This piece holds the motor and gears of a toy car's gearbox at their true centres, and hangs on the driven axle. 10,000 a year, greased, indoors.

Datum: axle centre; x rearward, y up, z along the axle (mm).
- Axle: 1.5, with a 3.2 collar whose face at z −2.3 may push toward −z with 50 N.
- Housing web: 1 wide, at x 0 and from y 1.85 up, its face at z −4.2; takes that push.
- Gear pins: 1 × 10, z −2.95 to 7.05, at (−8.73, 0) and (−4.37, 3.66). Their gears start at z 1.3 and −0.9 and need 0.15 float. Wheels are 8.8 across, at z 4.1 to 5.6 and 1.9 to 3.4; the axle's, at z −0.3 to 1.2. The first gear's pinion is 3.8 across, at z 1.6 to 4.1.
- Motor: 7 × 16.5 can at (−13.10, 3.66), front face at z 2.5, shaft toward +z.
- Closing plate: 1.6 thick, inner face at z 6.35, 2.0 holes at (3.5, 5.9) and (−10, 7.6) for 1.7 × 5 screws.
- Room: y −3.1 to 10.1, x up to 6.0.
- Tooth forces: about 1 N.

All centres should come from one piece, so I mould the frame in acetal, which also runs well on the steel axle. One mould half carries the core pins for axle and gear pins.

A 1.6 mm cheek joins everything. The axle's bore is 1.6 mm, for 0.1 of play. The pins press into 0.98 mm blind bores, in bosses that end 0.15 mm short of each gear. Two posts reach up to the plate, with 1.35 mm pilots for thread-forming screws. Cores from behind keep their roots from being solid.

The motor sits in a sleeve against a 1 mm lip. Four ribs leave 6.92 mm for the 7 mm can, so they crush slightly and centre it. A full sleeve would run into the first gear's pinion and the second gear's wheel, so beside the gears only its forward part continues.

The collar's push crosses the cheek to the housing's web, at about 10 MPa under the collar. The web bears only above the collar, so the push also bends the cheek, by up to 50 N × 1.85 mm = 93 N mm. If only 5 mm of the cheek's width carries that, it sees about 43 MPa, and acetal yields at about 65.

CAD program (CadQuery, mm):

```python
"""Gear frame. Carries motor, gear pins and one bearing of the rear axle"""

from math import cos, radians, sin, tan
import cadquery as cq

AXLE_D = 1.5
COLLAR_L = 1
PRESS = 0.08
SHAFT_PRESS = 0.02
DRAFT = 0.6
RIB = 1
LEAD_IN = 0.2
PILOT_D = 1.35
BOSS_D = 3.6
PILOT_L = 4.8
MODULE = 0.3
WHEEL_TEETH = 28
PINION_TEETH = 10
WHEEL_FACE = 1.5
WHEEL_GAP = 0.7
GEAR_FLOAT = 0.15
PINION_FACE = WHEEL_GAP + WHEEL_FACE + 2 * GEAR_FLOAT
GEAR_BOSS = 0.3
GEAR_HUB = 1
STAGE, ZIGZAG = MODULE * (WHEEL_TEETH + PINION_TEETH) / 2, 40
RUN, RISE = STAGE * cos(radians(ZIGZAG)), STAGE * sin(radians(ZIGZAG))
SECOND_AT, FIRST_AT, MOTOR_AT = (-RUN, RISE), (-2 * RUN, 0), (-3 * RUN, RISE)  # from the rear axle, along the car and up
GEAR_L = GEAR_BOSS + PINION_FACE + WHEEL_FACE
GEAR_STEP = WHEEL_FACE + WHEEL_GAP
AXLE_GEAR_X = -1.3  # each gear's end toward -z; names in _X are places along the axle
COLLAR_X = AXLE_GEAR_X - COLLAR_L
SECOND_X = AXLE_GEAR_X + GEAR_HUB - 2 * GEAR_FLOAT - GEAR_BOSS
FIRST_X = SECOND_X + GEAR_STEP
CHEEK = 1.6
CHEEK_RIM = 2.2
CASE_PLAY = 0.1
FRAME_X, PLATE_X = COLLAR_X - GEAR_FLOAT, FIRST_X + GEAR_L + GEAR_FLOAT + 2 * GEAR_BOSS  # inner faces
CASE_X = (FRAME_X - CHEEK, PLATE_X + CHEEK)  # outer faces
CASE_POSTS, POST_CORE = [(3.5, 5.9), (-10, 7.6)], (1.6, 4.2)  # from the rear axle
PIN_D = 1
PIN_L = 10
PIN_SUNK = 0.7
PIN_BOSS_D = 2.8
PIN_X = PLATE_X + PIN_SUNK - PIN_L
MOTOR_D = 7
MOTOR_X = 2.5
SLEEVE_D, SLEEVE_BORE, SLEEVE_LIP, SLEEVE_MOUTH, SLEEVE_FLAT, SLEEVE_RIB_R = 9.2, 7.1, 1, 4.8, 1.8, 0.5
SLEEVE_END = FIRST_X - GEAR_FLOAT - GEAR_BOSS


def cone(r1, r2, height, base, way=1):
    """A cone from r1 at its base to r2, upward (1) or downward (-1)."""
    return cq.Workplane(obj=cq.Solid.makeCone(r1, r2, height, cq.Vector(*base), cq.Vector(0, 0, way)))


def post(d, x, y, root, tip):
    """A round boss or hole that is d across at its tip and widens toward its root."""
    length = abs(tip - root)
    return cone(d / 2 + length * tan(radians(DRAFT)), d / 2, length, (x, y, root), 1 if tip > root else -1)


def pilot(x, y, z, way):
    """A screw's pilot hole from z upward (1) or downward (-1), with its lead-in. It has its size at half its depth."""
    hole = post(PILOT_D - PILOT_L * tan(radians(DRAFT)), x, y, z, z + way * PILOT_L)
    return hole.union(cone(PILOT_D / 2 + LEAD_IN, PILOT_D / 2, 2 * LEAD_IN, (x, y, z), way))


def bore(d, z0, z1, lead=0.3, at=(0, 0)):
    """A bore along z, with a lead-in at z0."""
    r, mouth = d / 2, z0 + (lead if z1 > z0 else -lead)
    return (
        cq.Workplane("XZ", origin=(*at, 0))
        .polyline([(0, z0), (r + LEAD_IN, z0), (r, mouth), (r, z1), (0, z1)])
        .close()
        .revolve(360, (0, 0), (0, 1))
    )


def cheek(z):
    """The outline that frame and plate share, round axle, first pin and posts. Their origin lies on the axle, z along it."""
    return (
        cq.Workplane("XY", origin=(0, 0, z))
        .polyline([(0, 0), *CASE_POSTS, FIRST_AT])
        .close()
        .offset2D(CHEEK_RIM, "arc")
    )


back = CASE_X[0]

# the motor's sleeve, and the lip that stops the can
frame = post(SLEEVE_D, *MOTOR_AT, back, MOTOR_X + SLEEVE_LIP)

# cheek, the bosses that the gears run against, and the plate's posts
frame = frame.union(cheek(back).extrude(CHEEK))
pins = [(FIRST_AT, FIRST_X - GEAR_FLOAT), (SECOND_AT, SECOND_X - GEAR_FLOAT)]
for at, face in pins:
    frame = frame.union(post(PIN_BOSS_D, *at, FRAME_X, face))
for at in CASE_POSTS:
    frame = frame.union(post(BOSS_D, *at, FRAME_X, PLATE_X))

# bores
for at, face in pins:
    frame = frame.cut(bore(PIN_D - SHAFT_PRESS, face, PIN_X, at=at))
for at in CASE_POSTS:
    frame = frame.cut(pilot(*at, PLATE_X, -1))
    frame = frame.cut(post(POST_CORE[0], *at, back, back + POST_CORE[1]))
frame = frame.cut(bore(AXLE_D + CASE_PLAY, FRAME_X, back))

# four crush ribs in the sleeve grip and centre the can
frame = (
    frame.cut(post(SLEEVE_BORE, *MOTOR_AT, back, MOTOR_X))
    .cut(cone(SLEEVE_BORE / 2 + 2 * LEAD_IN, SLEEVE_BORE / 2, 2 * LEAD_IN, (*MOTOR_AT, back)))
    .cut(
        cq.Workplane("XY", origin=(*MOTOR_AT, back))
        .circle(SLEEVE_MOUTH / 2)
        .extrude(MOTOR_X + SLEEVE_LIP - back)
    )
)
rib_foot = back + 2 * RIB
rib_top = MOTOR_X - rib_foot
rib = (
    cq.Workplane("XZ")
    .polyline([(0, -RIB), (SLEEVE_RIB_R - LEAD_IN, -RIB), (SLEEVE_RIB_R, 0), (SLEEVE_RIB_R, rib_top), (0, rib_top)])
    .close()
    .revolve(360, (0, 0), (0, 1))
    .val()
)
ribs = (
    cq.Workplane("XY", origin=(*MOTOR_AT, rib_foot))
    .polarArray((MOTOR_D - PRESS) / 2 + SLEEVE_RIB_R, 45, 360, 4)
    .eachpoint(lambda loc: rib.moved(loc), True)
)
frame = frame.union(ribs)

# beside the gears only the sleeve's forward part, toward -x, goes on
beside = (
    cq.Workplane("XY", origin=(MOTOR_AT[0] + SLEEVE_FLAT, MOTOR_AT[1], SLEEVE_END))
    .box(SLEEVE_D / 2, 2 * SLEEVE_D, SLEEVE_D, centered=(False, True, False))
    .cut(post(PIN_BOSS_D, *FIRST_AT, FRAME_X, pins[0][1]))
    .cut(post(BOSS_D, *CASE_POSTS[1], FRAME_X, PLATE_X))
)
frame = frame.cut(beside)

result = frame
```
